Divers and deck crew set the joints of a lamp arm by hand, in gloves and without tools. This part tightens a joint's clamp.

- It runs on an M6 stainless screw that stands 15.4 mm out of a washer. The washer is 12 mm across and 1.6 mm thick.
- The washer lies on a flat jaw, 66 mm long and 28 mm wide, which the part must clear through a full turn.
- Finger and thumb press with about 25 N each and must reach 1.5 N m.
- It is slackened and tightened on every dive, in salt water and grit. Thread and washer run in waterproof grease.
- Six on each drone make 360 a year.

Two fingers at 25 N need a couple about 60 mm wide for 1.5 N m, so the knob has two wings. A gloved finger is some 16 mm wide and presses about 8 mm in from the tip, so the knob measures some 76 mm across. At 64 mm across, the couple would be only 48 mm wide and give 1.2 N m, a fifth short. Each wing is an open loop, 33.5 × 16 mm, with a 2.5 mm rim and its middle 22 mm from the axis. A glove finds an edge to press on, and water and grit fall through.

The loops tilt up by 20°, and the underside rises from the hub outwards. Only the 12 mm hub touches the washer; the wings pass over the jaw. Past a bend of some 105°, the end of the arm's 60 mm float would stand in the wings' way, so the diver shares a sharper fold between the clamp's two balls.

The hub is 15 mm high and tapped right through. That uses the whole screw, and the long thread spreads the wear of frequent use. It is 10 mm thick, while the wings are 4 mm. Pressed sideways, a loop's two rims see about 41 MPa.

I mill it from 6061 aluminium from both sides, as the wings lie in the hub's middle plane, and hard anodise it.

The part in build123d (millimetres):

```python
"""Wing knob. The screw runs along y; the face y = 0 bears on the washer."""

import math
from build123d import *

SIDES = (1, -1)
KNOB_HUB, KNOB_WING_T, KNOB_LOOP, KNOB_RIM, KNOB_SPLAY = (12, 15, 10), 4, (22, 33.5, 16), 2.5, 20  # loop: middle from the axis, length, width


def corner(a, b, c, r):
    """Start, middle and end of the arc of radius r in the corner a-b-c."""
    u, v = (a - b).normalized(), (c - b).normalized()
    half = math.radians(u.get_angle(v)) / 2
    return b + u * (r / math.tan(half)), b + (u + v).normalized() * (r / math.sin(half) - r), b + v * (r / math.tan(half))


def outline(corners):
    """A face from ((x, y), radius) corners."""
    p = [Vector(*at) for at, _ in corners]
    if sum(a.cross(b).Z for a, b in zip(p, p[1:] + p[:1])) < 0:
        return outline(corners[::-1])
    arcs = [corner(p[k - 1], p[k], p[(k + 1) % len(p)], r) if r else (p[k],) for k, (_, r) in enumerate(corners)]
    with BuildSketch(mode=Mode.PRIVATE) as sketch:
        with BuildLine():
            for before, arc in zip(arcs[-1:] + arcs, arcs):
                if (before[-1] - arc[0]).length > 1e-6:
                    Line(before[-1], arc[0])
                if len(arc) > 1:
                    ThreePointArc(*arc)
        make_face()
    return sketch.sketch


def both_sides(half):
    """The corners of the half at positive x and of its mirror image."""
    half = [c for c in half if c[0][0]]
    return half + [((-x, y), r) for (x, y), r in half[::-1]]


def rod(d, a, b):
    a, b = Vector(a), Vector(b)
    return Solid.make_cylinder(d / 2, (b - a).length, Plane(a, z_dir=b - a))


def block(x, y, z):
    return Solid.make_box(*(abs(b - a) for a, b in (x, y, z)), Plane((min(x), min(y), min(z))))


def knob_loops(rim):
    middle, long, wide = KNOB_LOOP
    with BuildSketch(mode=Mode.PRIVATE) as sketch:
        for s in SIDES:
            with Locations((s * middle, KNOB_HUB[1] - 2)):
                SlotOverall(long - 2 * rim, wide - 2 * rim, rotation=s * KNOB_SPLAY)
    return sketch.sketch


def knob_outline():
    wide, high, _ = KNOB_HUB
    with BuildSketch(mode=Mode.PRIVATE) as sketch:
        add(knob_loops(0))
        add(outline(both_sides([((wide / 2, 0), 0), ((KNOB_LOOP[0], 5), 0), ((KNOB_LOOP[0], high), 0)])))
        fillet([v for v in sketch.vertices() if abs(v.Y - high) < 1e-6 and abs(v.X) < KNOB_LOOP[0]], 3)
    return sketch.sketch


wide, high, thick = KNOB_HUB
with BuildPart() as part:
    with BuildSketch():
        add(knob_outline())
        add(knob_loops(KNOB_RIM), mode=Mode.SUBTRACT)
    extrude(amount=thick / 2, both=True)
    add([block((s * wide / 2, s * 50), (-1, 40), (t * KNOB_WING_T / 2, t * thick)) for s in SIDES for t in SIDES], mode=Mode.SUBTRACT)
    add(rod(6, (0, 0, 0), (0, high, 0)), mode=Mode.SUBTRACT)

result = part.part
```
